- Holds an angle sensor in front of the magnet on the end of a mast's shaft.
- Datum: the magnet's end face on the shaft's axis, x outward along the axis. A level steel tray lies 65 mm below the axis.
- Sensor: 25 g, M18 × 1 neck, 7 mm from its shoulder to its tip, with a 4 mm nut. The tip belongs at x = 2 mm.
- Tray: two M5 threads at x = 29, 14 mm either side of the axis.
- A gas spring and its stud move past, out to x = 6.2. The stud's head sweeps over the axis, never lower than 19 mm above it.
- The tray's raised edge begins at x = 52.
- Someone may tug the cable with 20 N.
- Under a cover, damp. 60 needed yearly.

An angle of 2 mm mild steel does this with one bend: laser-cut, bent and zinc-plated.

The sensor fixes the upright's place. Its shoulder must sit at x = 9 for the tip to reach 2, so the sheet lies between 7 and 9. That clears the gas spring's stud by 0.8 mm. Of the 7 mm neck, 2 go through the sheet and 4 through the nut, which leaves 1 mm to spare; thicker sheet would soon use that up.

The 18.4 mm hole is 65 mm above the tray, and the upright ends 18 mm above the hole's centre, just under the stud's sweep. It is 46 mm wide. A 20 N tug then gives 42 MPa at the bend and moves the sensor about 0.5 mm outward: 0.3 from the upright, and 0.2 from the foot, which lifts between the bend and its screws.

The foot points outward, away from the spring, where a driver reaches its two 5.5 mm holes from above. It ends at x = 38, well short of the tray's edge.

The model, in CadQuery:

```python
"""Sensor bracket. x = 0 is the upright's face toward the magnet, 7 mm out from the magnet's end; z = 0 is the tray's top, 65 mm below the shaft's axis."""

import cadquery as cq

BOX_T = 2
TRAY_Z = 436
TRAY_T = 4
TRAY_TOP = TRAY_Z + TRAY_T
MAST_Y = 379
MAST_Z = 505
SENSOR_X = 95
CLEAR = {3: 3.4, 4: 4.5, 5: 5.5, 6: 6.6, 8: 9, 10: 11}

SENSOR_BRACKET_FOOT = 22
SENSOR_BRACKET_SCREWS = [(-SENSOR_X - SENSOR_BRACKET_FOOT, MAST_Y + y) for y in (-14, 14)]

high = MAST_Z - TRAY_TOP
length = SENSOR_BRACKET_FOOT + 9

part = (
    cq.Workplane("XZ")
    .polyline([(0, 0), (length, 0), (length, BOX_T), (BOX_T, BOX_T), (BOX_T, high + 18), (0, high + 18)])
    .close()
    .extrude(23, both=True)
    .edges(cq.selectors.NearestToPointSelector((BOX_T, 0, BOX_T)))
    .fillet(BOX_T)
    .edges(cq.selectors.NearestToPointSelector((0, 0, 0)))
    .fillet(2 * BOX_T)
)

screw_holes = (
    cq.Workplane("XY")
    .pushPoints([(SENSOR_BRACKET_FOOT, y - MAST_Y) for _, y in SENSOR_BRACKET_SCREWS])
    .circle(CLEAR[5] / 2)
    .extrude(BOX_T, both=True)
)
sensor_hole = cq.Workplane("YZ").center(0, high).circle(18.4 / 2).extrude(BOX_T, both=True)

result = part.cut(screw_holes).cut(sensor_hole)
```
